- Job: foot of a transformer bushing, in hot oil. It joins the winding lead to the central stem and pulls a porcelain cup up against the tank cover.
- Datum: the block's upper seat face, on the stem axis; up is positive.
- Stem: copper, M55 x 3 over its lowest 68 mm, foot at -25 mm. A slot 3 mm wide and 2 mm deep runs across the foot, for air and flux.
- Cup: rests at +2 mm on a soft ring, 159 mm outside and 106 mm bore, which the block must centre. The cup's floor ends at +28 mm. Its hole is 102 mm with flats 77 mm apart, narrowing upward at 3 degrees a side. A recess of 114 mm, 2 mm deep, surrounds it.
- The block may turn only a few degrees in the cup.
- Another porcelain ends at +42 mm or higher.
- Lead: flat bars with four M16 screws on a 100 mm square, no lower than -46 mm.
- Loads: 4,500 A, 23 kN pull, 679 Nm bending from the stem.
- 2,000 a year.

The block needs a wide contact face below and a keyed boss above. Hot forging in brass CW617N gives both in one piece, and 2,000 a year carries the dies.

The plate is 160 mm square and 30 mm thick. M16 threads run right through it; screws should enter 24 to 29 mm, since longer ones would press on the soft ring under the cup.

The boss is 98 mm with flats 74 mm apart, drafted 3 degrees like the hole. A cup fired 3% small still has 74.7 mm between its flats and goes on. The boss ends at +36 mm, clear of the upper porcelain. A 105 mm collar centres the soft ring.

The boss also lengthens the stem's thread to 55 mm. Filled with solder, that is about 9,500 mm² of joint, or 0.5 A/mm². A relief ends the thread, and a 6 mm vent lets out air and flux. Its countersink keeps the solder bead clear of the contact face.

CAD program (CadQuery, mm):

```python
"""Block. z = 0 is its underside; the brief's datum, the upper seat face, is at z = 30."""

import math

import cadquery as cq

DRAFT, FORGE_R = 1, 2.5  # draft and root fillets of the forging
STEM_D = 55
BLOCK_W, BLOCK_H, BLOCK_R = 160, 30, 10
LEAD_THREAD = 16
LEAD_SQUARE = 100
KEY_D, KEY_FLATS, KEY_H, KEY_R, KEY_DRAFT = 98, 74, 36, 10, 3  # boss that keys into the cup
COLLAR_D, COLLAR_H = 105, 1.5  # centres the soft ring
SOCKET_Z, RELIEF_D, RELIEF_L, VENT_D = 5, 56, 6, 6  # the stem's socket and its solder vent
VENT_SINK = 10  # keeps the bead of solder below the contact face
KEY_TOP = BLOCK_H + KEY_H


def key_shape(plane, diameter, flats):
    """A circle with two flats."""
    r, y = diameter / 2, flats / 2
    # centre of a corner's rounding, and where it meets the circle
    cx, cy = math.sqrt((r - KEY_R) ** 2 - (y - KEY_R) ** 2), y - KEY_R
    px, py = cx * r / (r - KEY_R), cy * r / (r - KEY_R)
    return (
        plane.moveTo(-cx, y)
        .lineTo(cx, y)
        .tangentArcPoint((px, py), relative=False)
        .threePointArc((r, 0), (px, -py))
        .tangentArcPoint((cx, -y), relative=False)
        .lineTo(-cx, -y)
        .tangentArcPoint((-px, -py), relative=False)
        .threePointArc((-r, 0), (-px, py))
        .tangentArcPoint((-cx, y), relative=False)
        .close()
    )


def key_boss(top):
    """The block's boss as forged, on the collar that facing leaves round it."""
    root_z = BLOCK_H + COLLAR_H
    collar = cq.Workplane("XY", origin=(0, 0, BLOCK_H)).circle(COLLAR_D / 2).extrude(COLLAR_H)
    key = key_shape(cq.Workplane("XY", origin=(0, 0, root_z)), KEY_D, KEY_FLATS).extrude(
        top - root_z, taper=KEY_DRAFT
    )
    reach = KEY_D / 2 + 1
    root = cq.selectors.BoxSelector(
        (-reach, -reach, root_z - 0.1), (reach, reach, root_z + 0.1), boundingbox=True
    )
    return collar.union(key).edges(root).fillet(FORGE_R)


socket = (
    cq.Workplane("XY", origin=(0, 0, SOCKET_Z))
    .circle(STEM_D / 2)
    .extrude(KEY_TOP)
    .union(cq.Workplane("XY", origin=(0, 0, SOCKET_Z)).circle(RELIEF_D / 2).extrude(RELIEF_L))
)

block = (
    cq.Workplane("YX", origin=(0, 0, BLOCK_H))
    .placeSketch(cq.Sketch().rect(BLOCK_W, BLOCK_W).vertices().fillet(BLOCK_R))
    .extrude(BLOCK_H, taper=DRAFT)
    .union(key_boss(KEY_TOP))
    .cut(socket)
    .faces("<Z")
    .workplane(origin=(0, 0, 0))
    .cskHole(VENT_D, VENT_SINK, 90)
    .rarray(LEAD_SQUARE, LEAD_SQUARE, 2, 2)
    .hole(LEAD_THREAD)
)

result = block
```
